I need the metal piece that joins a field wire to a transformer winding inside a plastic block. It carries 8.3 A.

Datum is the screw's axis and the seat's floor, with x forwards.

- **Seat:** 1.5 mm high at the back, 11.0 mm wide at x −9.2, widening by 0.6° a side. The bay's back wall covers it up to x −6.7. From there forwards the middle of its floor is open down to the deck, 7.9 mm wide at the back and 8.2 mm at the front.
- **Deck:** from z −2.4 to −4.65, ending at x 7.3, with a 4.8 mm hole for the screw. Below it is free room down to z −6.9.
- **Front:** open, and the piece is pushed in from there. Jumpers pass in front of x 11.8.
- **Screw:** 8-32, tightened to 1.8 N m.
- **Winding wire:** up to 1.8 mm, soldered on from below.

A wire may be pulled with 60 N, upward or outward. The piece must stay put with its screw out. We use 160,000 a year.

Brass conducts, forms and solders well. At 160,000 a year a progressive die makes the whole piece from 1.5 mm strip, which is then tinned.

Strip alone would hold under two turns of 8-32 thread. A collar drawn 0.9 mm downward makes it 2.4 mm, or three turns.

The pad follows the seat's taper with 0.1 mm of play, so the seat's walls take the tightening torque. A barb on each edge bites in and holds the piece while its screw is out.

In front, a 7 mm wide tail drops and turns back under the deck. An upward pull is shared between this hook and the heel under the back wall. If the deck bears on the hook's tip, the hook takes 60 × 6.7/10.2 = 39 N. That bends the tail, 4.8 mm wide beside its solder eye, to about 165 MPa, or 220 MPa on the inside of the bend, so the strip can't be fully soft.

The 2.2 mm eye is in the tail's lower bend, which keeps solder off the clamping face.

CAD program (OpenSCAD, mm):

```openscad
// Terminal.

$fn = 96;

PLAY = 0.1;
DRAFT = 0.6;
LEAN = tan(DRAFT);
BLOCK_X = [16, 39];
WALL = 2;
BAY_X = BLOCK_X[0] + WALL;
SCREW_X = 24.7;
LINK_NOTCH_X = 36.5;
SEAT_X = BAY_X - 2.5;  // the seat runs in under the bay's back wall, which holds the terminal's heel down
SEAT_W = 11;
TERMINAL_T = 1.5;
CORNER_R = 0.75;
PAD_X = [SEAT_X - SCREW_X, 6];
PAD_W = [SEAT_W - PLAY, SEAT_W - PLAY + 2 * LEAN * (PAD_X[1] - PAD_X[0])];
// a barb on each edge keeps the terminal in while its screw is out
BARB_X = -5.5;
BARB_L = 2;
BARB_H = 0.3;
TAIL_X = LINK_NOTCH_X - SCREW_X;
TAIL_W = 7;
TAIL_DROP = 4.8;
BEND_R = 1.2;
BEND_X = TAIL_X - TERMINAL_T - BEND_R;
HOOK_X = 3.5;  // the tail turns back under the deck, which holds the pad's front down
// the solder eye runs through the tail's lower bend and this far up its front
EYE_W = 2.2;
EYE_R = 0.75;
EYE_RISE = 0.8;
COLLAR_H = 0.9;  // gives the thread three full turns
SCREW_D = 4.17;

knee = BEND_R - TAIL_DROP;
eps = 0.01;

// Half the pad's width at x
function edge(x) = PAD_W[0] / 2 + LEAN * (x - PAD_X[0]);

// Root, point and foot of the barb on a terminal's edge
module barb() {
    polygon([
        [BARB_X, 0],
        [BARB_X + BARB_H, edge(BARB_X)],
        [BARB_X, edge(BARB_X) + BARB_H],
        [BARB_X - BARB_L, edge(BARB_X - BARB_L)]
    ]);
}

module pad() {
    offset(r = CORNER_R) offset(delta = -CORNER_R)
        offset(r = -CORNER_R) offset(delta = CORNER_R) {
            polygon([
                [PAD_X[0], -PAD_W[0] / 2],
                [PAD_X[1], -PAD_W[1] / 2],
                [PAD_X[1], PAD_W[1] / 2],
                [PAD_X[0], PAD_W[0] / 2]
            ]);
            translate([0, -TAIL_W / 2]) square([BEND_X, TAIL_W]);
        }
    barb();
    mirror([0, 1]) barb();
}

// A strip from x0 to x1, between two heights, with its far corners rounded
module bend(x0, x1, low, high, r) {
    hull() {
        translate([x0, low]) square([x1 - r - x0, high - low]);
        for (y = [low + r, high - r])
            translate([x1 - r, y]) circle(r);
    }
}

module tail() {
    rotate([90, 0, 0])
        linear_extrude(TAIL_W, center = true)
            difference() {
                bend(HOOK_X, TAIL_X, -TAIL_DROP - TERMINAL_T, TERMINAL_T, BEND_R + TERMINAL_T);
                bend(HOOK_X - eps, TAIL_X - TERMINAL_T, -TAIL_DROP, 0, BEND_R);
            }
}

module rounded_rectangle(length, width, r) {
    offset(r = r) square([length - 2 * r, width - 2 * r], center = true);
}

module solder_eye() {
    translate([BEND_X - EYE_R + TAIL_X / 2, 0, knee - BEND_R - TERMINAL_T - eps])
        linear_extrude(BEND_R + TERMINAL_T + eps)
            rounded_rectangle(TAIL_X, EYE_W, EYE_R);
    translate([TAIL_X - TERMINAL_T - eps, 0, knee])
        rotate([90, 0, 90])
            linear_extrude(TERMINAL_T + 2 * eps)
                rounded_rectangle(EYE_W, 2 * EYE_RISE, EYE_R);
}

difference() {
    union() {
        linear_extrude(TERMINAL_T) pad();
        // Tail, bent down and back into a hook
        tail();
        // Drawn collar, tapped 8-32
        translate([0, 0, -COLLAR_H])
            cylinder(h = COLLAR_H + TERMINAL_T / 2, d = SCREW_D + TERMINAL_T);
    }
    // Solder eye, well below the face on which jumpers and lugs slide
    solder_eye();
    translate([0, 0, -COLLAR_H - eps])
        cylinder(h = COLLAR_H + TERMINAL_T + 2 * eps, d = SCREW_D);
}
```
